The wheel shaft of a small robot gearbox ends in a 2 mm steel pin. This part goes on that pin, gives the shaft its second bearing, and brings the rotation out for a slotted sensor disc.

All positions are along the shaft, from the gearbox's outer face:

- Pin: ends at 15.7 mm, knurled to 2.08 mm from 12.2 to 15.2.
- Free-running gear on the same pin: top at 10.35 mm.
- Neighbouring gear: comes within 3.4 mm of the axis, between 10.8 and 12.0 mm.
- Bearing: 5.5 mm bore, 13.1 to 15.7 mm; the housing wall's inside face is at 13.1. The housing goes on last, over this part.
- Disc: seats at 25.5 mm, with a socket 5.6 mm round and 3.9 mm across flats, held by a 1.7 mm tapping screw reaching 5 mm in.
- Load: up to 18 N radial, at 200 rpm. No drive torque.
- 12,000 a year, half of them used without a disc.

Only a bearing load and a light disc act here, so a plain acetal moulding is enough, and it runs well in a plastic bore. The pressure is 18/(5.4 x 2.6) = 1.3 MPa.

The part starts at 10.5 mm, 0.15 mm above the free gear, and is 5.4 mm round through the bearing. A collar of 6.6 mm stops it sliding out through the bearing. It can't sit at the lower end, because the neighbouring gear passes 3.4 mm from the axis and the collar's radius is 3.3 mm. I place it from 12.25 to 12.95 mm, above that gear and 0.15 mm short of the wall.

The pin presses into a 1.98 mm bore 5.2 mm deep, which covers the whole knurl.

Beyond the bearing the shaft has two flats 3.7 mm apart, so the disc cannot slip round. A 1.3 mm pilot hole, 6 mm deep, takes the screw. The tip has a 0.3 mm chamfer, which helps the housing and disc over it.

CAD program (CadQuery, mm):

```python
"""Inner shaft. The output's second journal and its encoder end; z is the gearbox's."""

import math

import cadquery as cq

BOX_T = 14.3
BOX_WALL = 1.2
JOURNAL_H = 1.4
PIN_PRESS_BORE = 1.98
OUTPUT_PIN_Z = -0.3
OUTPUT_PIN_L = 16
END_PLAY, WHEEL_GAP, THRUST_H, THRUST_D = 0.15, 0.45, 0.3, 6.6
OUTPUT_WHEEL_H = 4.1
THIRD_WHEEL_H = 2.5
SECOND_WHEEL_H = 1.2
SECOND_PINION_H = THIRD_WHEEL_H + 2 * WHEEL_GAP - END_PLAY
OUTPUT_Z = BOX_WALL + END_PLAY
SECOND_Z = OUTPUT_Z + THRUST_H + OUTPUT_WHEEL_H + END_PLAY
INNER_SHAFT_Z = SECOND_Z + SECOND_PINION_H + SECOND_WHEEL_H + END_PLAY
INNER_COLLAR_H = 0.7
INNER_COLLAR_Z = BOX_T - BOX_WALL - END_PLAY - INNER_COLLAR_H
SHAFT_D, SHAFT_FLATS = 5.4, 3.7
SHAFT_IN = 25.5
DISC_SCREW_L = 6
DISC_SCREW_PILOT = 1.3


def flatted(d, flats, z=0):
    """A round section with two flats that face y."""
    x, y = math.sqrt(d**2 - flats**2) / 2, flats / 2
    return (
        cq.Workplane("XY", origin=(0, 0, z))
        .moveTo(-x, -y)
        .lineTo(x, -y)
        .threePointArc((d / 2, 0), (x, y))
        .lineTo(-x, y)
        .threePointArc((-d / 2, 0), (-x, -y))
        .close()
    )


journal_end = BOX_T + JOURNAL_H + 0.3
journal = (
    cq.Workplane("XY", origin=(0, 0, INNER_SHAFT_Z))
    .circle(SHAFT_D / 2)
    .extrude(journal_end - INNER_SHAFT_Z)
)
collar = (
    cq.Workplane("XY", origin=(0, 0, INNER_COLLAR_Z))
    .circle(THRUST_D / 2)
    .extrude(INNER_COLLAR_H)
)
pin_bore = (
    cq.Workplane("XY", origin=(0, 0, OUTPUT_PIN_Z))
    .circle(PIN_PRESS_BORE / 2)
    .extrude(OUTPUT_PIN_L)
)
screw_pilot = (
    cq.Workplane("XY", origin=(0, 0, SHAFT_IN))
    .circle(DISC_SCREW_PILOT / 2)
    .extrude(-DISC_SCREW_L)
)

result = (
    flatted(SHAFT_D, SHAFT_FLATS, journal_end)
    .extrude(SHAFT_IN - journal_end)
    .faces(">Z")
    .edges()
    .chamfer(0.3)
    .union(journal)
    .union(collar)
    .cut(pin_bore)
    .cut(screw_pilot)
)
```
